A wearable robot's hip drive sits in a milled tray, open on one side. This part closes the tray and carries the outer end of the joint's pivot pin. Coordinates are from the pivot: first towards the drive screw, then up along it, in mm.

- Pivot pin end: 14 diameter, at (0, 0). Radial force up to 7.5 kN.
- Tray dowels: 4 diameter, at (23, 66) and (42, 112).
- Stop pin: 6 diameter, at (80, 2).
- M4 screws into the tray: (28, 76), (17.5, 56).
- M3 screws that also hold outer covers: (100, −14), (100, 48), (100, 100), (100, 125), (42, 125).
- The tray's edges run at 38 and 103, reach about 32 below the pivot under the stop pin, and go round the pivot at 19 radius. Its top wall starts at 182.
- Any part must fit any tray, left or right.
- 200 a year.

The pin end sets the material. In 3.42 mm plate its bearing pressure is 7,500 / (14 × 3.42) = 157 MPa, which 7075-T6 takes easily. Round the pivot, 12 mm of metal remains beside the hole.

I laser-cut the outline to match the tray and stop at 181.7 mm, 0.3 mm short of the top wall. A laser hole is not good enough to locate a pivot, so the pivot, dowel and stop-pin holes are reamed on the mill in one set-up, each within a 0.02 mm position zone. Dowel holes are drawn at 4.03 mm and the stop-pin hole at 6.03 mm. That is too tight for any plate to go onto any tray: an m6 pin can be 0.012 mm over its size, which leaves 0.018 mm of slip, while the spacing of two pins and that of their holes can differ by 0.04 mm, as the tray has the same 0.02 mm zones. Before the plate is made, these holes must grow to 4.06 mm and 6.06 mm, measured after anodising.

The screw holes are plain clearance holes, since the dowels locate. With no countersinks or steps, the same plate turns over for the other hip. It is tumbled to take off the edges, then anodised.

The part in CadQuery (millimetres):

```python
"""Hip side plate. The pivot's axis is x, and the plate lies from x = 12.5 to 15.92. The brief's first coordinate is -y here, its second is z."""

import math
import cadquery as cq

CAVITY, WALL = 12.5, 3.42
HALF = CAVITY + WALL
FRONT_Y = -103
REAR_Y = -38
KINK_Z, LUG_R = 105, 19
ROOF_Z = 182
FLEXION_STOP = (-80, 2)
PIVOT_SPIGOT = 14
CHEEK_SCREWS = [(-28, 76), (-17.5, 56)]
CHEEK_DOWELS = [(-23, 66), (-42, 112)]
DOWEL_SLIP = 4.03
PANEL_SCREWS = [(-100, -14), (-100, 48), (-100, 100)]
CAP_SCREWS = [(-100, 125), (-42, 125)]
CLEARANCE = {3: 3.4, 4: 4.5, 5: 5.5, 6: 6.6, 8: 9}


def polar(radius, angle):
    return radius * math.cos(math.radians(angle)), radius * math.sin(math.radians(angle))


def touch(p, way):
    """The angle at which the tangent from the point p meets the lug round the pivot."""
    return math.degrees(math.atan2(p[1], p[0]) % math.tau + way * math.acos(LUG_R / math.hypot(p[0], p[1])))


top = ROOF_Z - 0.3
foot = [(FRONT_Y, -24, 4), (-66, -33, 8), (-36, -6.5, 9)]
kink = (REAR_Y, KINK_Z, 30)
first, last = touch(foot[-1], 1), touch(kink, -1) + 360

plate = (
    cq.Workplane("YZ", origin=(CAVITY, 0, 0))
    .polyline([(FRONT_Y, top), *[(y, z) for y, z, _ in foot], polar(LUG_R, first)])
    .threePointArc(polar(LUG_R, (first + last) / 2), polar(LUG_R, last))
    .lineTo(REAR_Y, KINK_Z)
    .lineTo(REAR_Y, top)
    .close()
    .extrude(WALL)
)
for y, z, radius in [*foot, kink]:
    corner = cq.selectors.NearestToPointSelector((CAVITY + WALL / 2, y, z))
    plate = plate.edges("|X").edges(corner).fillet(radius)

result = (
    plate.copyWorkplane(cq.Workplane("YZ", origin=(HALF, 0, 0)))
    .pushPoints([(0, 0)])
    .hole(PIVOT_SPIGOT)
    .pushPoints(CHEEK_DOWELS)
    .hole(DOWEL_SLIP)
    .pushPoints(PANEL_SCREWS + CAP_SCREWS)
    .hole(3.2)
    .pushPoints(CHEEK_SCREWS)
    .hole(CLEARANCE[4])
    .pushPoints([FLEXION_STOP])
    .hole(6.03)
)
```
